Please design the bearing stand for the rocking head of a wire bonder. Datum: the pivot axis, which runs along y; x forward, z up.

- It stands on a shelf at z −31, with M4 threads at (−19, −24.5) and (−19, 26). Three 4 mm dowels, at (−27, −23), (−27, 33) and (−21, −30), locate it from outside.
- The pivot shaft is 6 mm, with an 8 mm head at the +y end. It must be locked at both ends against a 23 N spring preload, after being pushed in along y.
- Hubs, shims and springs fill y −21 to 30.5 and reach 12 mm below the axis.
- A linear actuator, body 26 mm, drops in from above at (0, −42). Its flange rests at z −11, with M3 screws at x ±17.5, and its body hangs 15 mm lower. It pushes upward with 40 N at most.

The head must swing without play. Dry room, 200 a year.

Shaft alignment matters most, so both bearings' supports belong in one piece. I mill it from a 6061 block in three set-ups and ream both lugs in the same one. It is then anodised with both bores plugged: a 10 µm film would narrow them by about 0.01 mm, and the shaft, ground only 0.005 mm under size, might no longer slide in.

The lugs are 7 mm thick, with bores of 6 and 8 mm, so the stepped shaft slides in from the +y side. An M3 set screw from the top of each lug locks it once the springs are pressed.

The foot is 8 mm thick, which leaves 11 mm under the hubs. Its edges at x −25 and y −28 touch the three dowels, so the stand returns to its place after service. The two M4 screws only hold it down.

A 5 mm wing carries the actuator in a 26.5 mm hole. The 40 N acts 14 mm outside the wing's support: 560 N mm on 32 × 5² / 6 = 133 mm³ is about 4 MPa. The −y screw passes through foot and wing together.

The part in CadQuery (millimetres):

```python
"""Yoke. Two lugs for the pivot shaft, and a wing for the tear motor."""

import cadquery as cq

CLEAR = {2: 2.4, 2.5: 2.9, 3: 3.4, 4: 4.5, 5: 5.5, 6: 6.6, 8: 9}  # ISO 273, medium
SHELF_Z = (204, 211)
PIVOT = (-165, 242)
YOKE_Y = (-28, 38.5)
LUG_T = 7
PIVOT_D = 6
PIVOT_HEAD_D = 8
YOKE_X, LUG_X, LUG_TOP, LUG_R, YOKE_SCREWS, YOKE_T, WING_T = (-25, 7), (-9, 7), 7.5, 4, [(-19, YOKE_Y[0] + LUG_T / 2), (-19, 26)], 8, 5
TEAR_MOTOR_Y, TEAR_MOTOR_Z, TEAR_MOTOR_D, TEAR_EARS = -42, 231, 26, [(-17.5, 0), (17.5, 0)]


def block(xs, ys, zs):
    return cq.Workplane("XY", origin=(xs[0], ys[0], zs[0])).box(
        xs[1] - xs[0], ys[1] - ys[0], zs[1] - zs[0], centered=False
    )


def holes(d, zs, places):
    return cq.Workplane("XY", origin=(0, 0, zs[0])).pushPoints(places).circle(d / 2).extrude(zs[1] - zs[0])


def shifted(places, by):
    return [(u + by[0], v + by[1]) for u, v in places]


YOKE_FOOT, YOKE_WING = SHELF_Z[1] - PIVOT[1], TEAR_MOTOR_Z - PIVOT[1]

foot, wing, motor = (YOKE_FOOT, YOKE_FOOT + YOKE_T), (YOKE_WING - WING_T, YOKE_WING), (0, TEAR_MOTOR_Y)
lugs = (YOKE_Y[0], YOKE_Y[0] + LUG_T), (YOKE_Y[1] - LUG_T, YOKE_Y[1])

part = block(YOKE_X, YOKE_Y, foot)
part = part.union(block(YOKE_X, lugs[0], (foot[1], wing[0])))
part = part.union(
    block((YOKE_X[0], 22), (TEAR_MOTOR_Y - 16, lugs[0][1]), wing)
    .edges("|Z and (<Y or >X)")
    .fillet(5)
)
for ys in lugs:
    part = part.union(block(LUG_X, ys, (foot[0], LUG_TOP)).edges("|Y and >Z").fillet(LUG_R))

for d, ys in zip((PIVOT_D, PIVOT_HEAD_D), lugs):
    part = part.cut(cq.Workplane("XZ", origin=(0, ys[1], 0)).circle(d / 2).extrude(LUG_T))
    part = part.cut(holes(3, (0, LUG_TOP), [(0, sum(ys) / 2)]))
part = part.cut(holes(CLEAR[4], (foot[0], wing[1]), YOKE_SCREWS))
part = part.cut(holes(TEAR_MOTOR_D + 0.5, wing, [motor]))
part = part.cut(holes(3, wing, shifted(TEAR_EARS, motor)))

result = part
```
